A belt drive runs along the side of a welding robot's forearm. Design its cover.

Datum: the front pulley's axis, on the forearm's flat side; x runs rearward, y up.

- The side is bounded by R48 about the datum, R13 about (436, 69), and corners at (225, 10) with R1500, (390, 106) with R110, (245, 112) with R600 and (90, 80) with R500, all less 1.9 mm. The cover should follow it without overhanging.
- The second pulley is at (298, 63) and moves 2 mm either way. Both are 36 mm across, and their screws stand 14.7 mm above the side.
- M4 threads: (426, 70), (362, 91), (170, 82), (170, 9), (68, 56), (68, −18).
- Spatter, heat and knocks; nothing may snag a passing cable.
- 150 a year.

Spatter and heat rule out a plain plastic shell, and 150 a year won't pay for a die. I sand-cast the cover in A356 over a core, then face the rim and drill it.

The height comes from the pulley screws. At 21 mm, less a 3.5 mm wall, the inside is 17.5 deep and clears them by 2.8 mm, which leaves something for casting tolerance. The outline follows the forearm's side, 2 mm inside its nominal line. That is only 0.1 mm inside the side itself, and sand castings this long vary by 1 mm or more, so an edge can still stand proud. Each cover must be screwed to its forearm and any overhang ground flush.

Six bosses run from the roof to the rim, one over each thread. The screws then clamp solid metal and can't dish the thin roof. Three of the bosses, at (170, 82), (170, 9) and (68, −18), stand near the wall. Left free, they would have sand behind them only 2.7 to 3.8 mm thick at the rim and as little as 1.3 mm deeper in, which would break off the core. So each runs on into the wall as solid metal, as wide as the boss, from roof to rim. Beside the other three the sand stays over 4 mm thick up to the rounded inner corner. The screws' heads are countersunk, and the outer edge is rounded to 8 mm, so a cable slides over. The inner edge has 4.5 mm, which keeps the wall even round the corner. All sides have 3° of draft to leave the sand.

CAD program (OpenSCAD, mm):

```openscad
// J5 cover. The brief's datum, the front pulley's axis, is at x = -590, y = 0 here; the rim lies on z = 0 and the roof is up.

$fn = 96;
eps = 0.01;

FOREARM_L = 590;
CLEARANCE = 4.5;  // M4
SUNK_HEAD = 8.96;  // ISO 10642, M4
FORK_TIP_D = 96;
// [u, v, r, "round"] is a circle that the outline wraps, on its left; [u, v, r] is a rounded corner
ARCH = [
    [-FOREARM_L, 0, FORK_TIP_D / 2, "round"],
    [-365, 10, 1500],
    [-154, 69, 13, "round"],
    [-200, 106, 110],
    [-345, 112, 600],
    [-500, 80, 500]
];
COVER_H = 21;
COVER_WALL = 3.5;
COVER_R = 8;  // its cast inside clears the pulleys' screws by nearly 3
COVER_BOLTS = [[-164, 70], [-228, 91], [-420, 82], [-420, 9], [-522, 56], [-522, -18]];
COVER_IN = 2;  // the rim lies COVER_IN inside ARCH; the forearm's side lies 1.9 inside it
COVER_DRAFT = 3;
COVER_BOSS_D = 12;
// bosses too near the wall for sand to stand between, and the y to which each runs on, past the wall's inside
COVER_JOINS = [[[-420, 82], 96], [[-420, 9], -5], [[-522, -18], -32]];

function is_round(node) = len(node) == 4;
function wrap_r(node) = is_round(node) ? node[2] : 0;

// Direction of the straight run from one node to the next
function heading(a, b) =
    atan2(b[1] - a[1], b[0] - a[0])
    + asin((wrap_r(a) - wrap_r(b)) / norm([b[0] - a[0], b[1] - a[1]]));

// Points around the nodes, counter-clockwise; grow moves the edge outward
function outline(nodes, grow = 0) = [
    for (i = [0 : len(nodes) - 1])
        let (
            n = len(nodes),
            node = nodes[i],
            before = heading(nodes[(i + n - 1) % n], node),
            after = heading(node, nodes[(i + 1) % n]),
            turn = after - before - 360 * round((after - before) / 360),
            r = sign(turn) * node[2],
            middle = before + turn / 2,
            to_centre = is_round(node) ? 0 : r / cos(turn / 2),
            centre = [node[0], node[1]] + to_centre * [-sin(middle), cos(middle)],
            steps = max(16, ceil($fn * abs(turn) / 360))
        )
        for (j = [0 : steps])
            let (way = before + turn * j / steps)
            centre + (r + grow) * [sin(way), -cos(way)]
];

// A body that narrows by its draft as it rises, with its top edge rounded by r; it starts at z = -below
module drafted(nodes, height, angle, grow, r, below = 0) {
    steps = 10;
    arc_grow = grow - (height - r) * tan(angle) - r / cos(angle);
    levels = concat(
        [[-below, grow + below * tan(angle)]],
        [for (j = [0 : steps])
            let (t = angle + (90 - angle) * j / steps)
            [height - r + r * sin(t), arc_grow + r * cos(t)]]
    );
    n = len(outline(nodes));
    top = (len(levels) - 1) * n;
    polyhedron(
        points = [for (level = levels) for (p = outline(nodes, level[1])) [p[0], p[1], level[0]]],
        faces = concat(
            [[for (i = [0 : n - 1]) i]],
            [for (k = [0 : len(levels) - 2]) for (i = [0 : n - 1])
                let (j = (i + 1) % n)
                [k * n + i, (k + 1) * n + i, (k + 1) * n + j]],
            [for (k = [0 : len(levels) - 2]) for (i = [0 : n - 1])
                let (j = (i + 1) % n)
                [k * n + i, (k + 1) * n + j, k * n + j]],
            [[for (i = [n - 1 : -1 : 0]) top + i]]
        ),
        convexity = 6
    );
}

module cover_skin() {
    drafted(ARCH, COVER_H, COVER_DRAFT, -COVER_IN, COVER_R);
}

// It narrows toward the rim
module cover_boss(at) {
    h = COVER_H + 1;
    translate([at[0], at[1], -1])
        cylinder(h = h, d1 = COVER_BOSS_D - 2 * h * tan(COVER_DRAFT), d2 = COVER_BOSS_D);
}

module cover_room() {
    difference() {
        drafted(ARCH, COVER_H - COVER_WALL, COVER_DRAFT, -COVER_IN - COVER_WALL, COVER_R - COVER_WALL, eps);
        for (at = COVER_BOLTS)
            cover_boss(at);
        for (join = COVER_JOINS)
            hull() {
                cover_boss(join[0]);
                cover_boss([join[0][0], join[1]]);
            }
    }
}

// Countersunk clearance hole, from the roof down through the rim
module cover_hole() {
    sink = (SUNK_HEAD - CLEARANCE) / 2;
    translate([0, 0, -1])
        cylinder(h = COVER_H + 2, d = CLEARANCE);
    translate([0, 0, COVER_H - sink])
        cylinder(h = sink + eps, d1 = CLEARANCE, d2 = SUNK_HEAD + 2 * eps);
}

module j5_cover() {
    difference() {
        cover_skin();
        cover_room();
        for (at = COVER_BOLTS)
            translate([at[0], at[1], 0])
                cover_hole();
    }
}

j5_cover();
```
